In each drive of a rescue buoy, a flooded outrunner motor turns a propeller directly. This part holds the stator and the shaft's bushes. 1,000 a year.

Datum: z = 0 on the mounting plate, negative toward the propeller.
- Plate: locating recess 82 across, 1 deep; four M4 on a 71 circle.
- Stator: bore 22, outside 52, from z = -17 to -47, with 0.5 air gap to the magnets.
- Two bushes, 14 outside, 12 long with a 20 x 2 flange; outer flange faces at z = -9 and -111.
- A shaft collar, 22 x 8, turns just above the upper bush. A key reaches its screw from the side at z = -4.8, at 270 degrees.
- Motor cable: a 12 mm way, 20.5 from the axis, at 45 degrees, in line with a screw.
- The rotor's bore is 22 below z = -55, and its ring starts at z = -16.
- 150 N of thrust, 1.95 N m; sea water with sand.

An air gap of 0.5 mm means that stator and bushes must share one axis. I turn the part from 6061 bar, with bore, stator seat and locating flange cut in one chucking, and anodise it against sea water.

A 14 mm bore holds a bush at each end of a long tube. The tube is 20 mm outside, which leaves 3 mm of wall, and 1 mm of water to the rotor's bore. The stator is pressed on a seat of 22 mm against a 28 mm shoulder at z = -17.

At the top, a recess of 26 x 11 mm takes the upper bush's flange and the collar. A slot 6 mm wide and 9 deep runs out from it: the key goes in there, and so does the water that lubricates the bushes. The base is 58 mm across and ends at z = -14, 2 mm clear of the rotor's ring. Its flange is 5 mm thick, with 0.1 mm of play in the plate's recess.

CAD program (build123d, mm):

```python
"""Motor carrier. The stator's base and bearing tube; z = 0 lies on the mounting plate."""

import math
from build123d import *

CLEAR = {3: 3.4, 4: 4.5, 5: 5.5}
GLAND_R, GLAND_ANGLE = 20.5, 45
LEAD_IN = 0.5
FLANGE_D, FLANGE_T, CARRIER_PCD, BASE_D, BASE_H = 82, 5, 71, 58, 14
STOP_D, STOP_H, STATOR_SEAT, TUBE_D, CARRIER_H = 28, 17, 22, 20, 109
RECESS_D, RECESS_H, CABLE_WAY, KEY_WAY, KEY_WAY_H = 26, 11, 12, 6, 9
STATOR_H = 30
BUSH_D = 14
PILOT_FIT = 0.05
STATOR_FIT = 0.04


def polar(r, angle):
    return r * math.cos(math.radians(angle)), r * math.sin(math.radians(angle))


def circle_of(d, count, start=0):
    return [polar(d / 2, start + 360 * k / count) for k in range(count)]


def outline_of(corners):
    """A polygon of (x, y) or (x, y, corner radius)."""
    with BuildSketch() as outline:
        Polygon(*[c[:2] for c in corners], align=None)
        for x, y, r in (c for c in corners if len(c) == 3):
            fillet(outline.vertices().sort_by_distance((x, y, 0))[0], r)
    return outline.sketch


def turned(profile):
    """The solid that a profile of (radius, z) gives about the z axis."""
    with BuildPart() as body:
        with BuildSketch(Plane.XZ):
            add(outline_of(profile))
        revolve(axis=Axis.Z)
    return body.part


GLAND_AT = polar(GLAND_R, GLAND_ANGLE)
CARRIER_SCREWS = circle_of(CARRIER_PCD, 4, 45)
CAGE_ANGLES = [30 + 60 * k for k in range(6)]
KEY_ANGLE = CAGE_ANGLES[4]  # 270 degrees, where the key reaches the collar's screw from the side

c, seat, flange = LEAD_IN, (STATOR_SEAT + STATOR_FIT) / 2, FLANGE_D / 2 - PILOT_FIT
with BuildPart() as carrier:
    add(turned([(RECESS_D / 2, 0), (RECESS_D / 2, -RECESS_H), (BUSH_D / 2 + c, -RECESS_H), (BUSH_D / 2, -RECESS_H - c), (BUSH_D / 2, c - CARRIER_H), (BUSH_D / 2 + c, -CARRIER_H),
                (TUBE_D / 2 - c, -CARRIER_H), (TUBE_D / 2, c - CARRIER_H), (TUBE_D / 2, -STOP_H - STATOR_H - 1), (seat, -STOP_H - STATOR_H), (seat, -STOP_H),
                (STOP_D / 2, -STOP_H), (STOP_D / 2, -BASE_H), (BASE_D / 2 - 2 * c, -BASE_H), (BASE_D / 2, 2 * c - BASE_H), (BASE_D / 2, -FLANGE_T),
                (flange, -FLANGE_T), (flange, -c), (flange - c, 0)]))
    with Locations(*CARRIER_SCREWS):
        Hole(CLEAR[4] / 2)
    with Locations(GLAND_AT):
        Hole(CABLE_WAY / 2)
    # The slot lets water in to the bushes, and the key in to the collar's screw.
    Box(FLANGE_D, KEY_WAY, KEY_WAY_H, rotation=(0, 0, KEY_ANGLE), align=(Align.MIN, Align.CENTER, Align.MAX), mode=Mode.SUBTRACT)

result = carrier.part
```
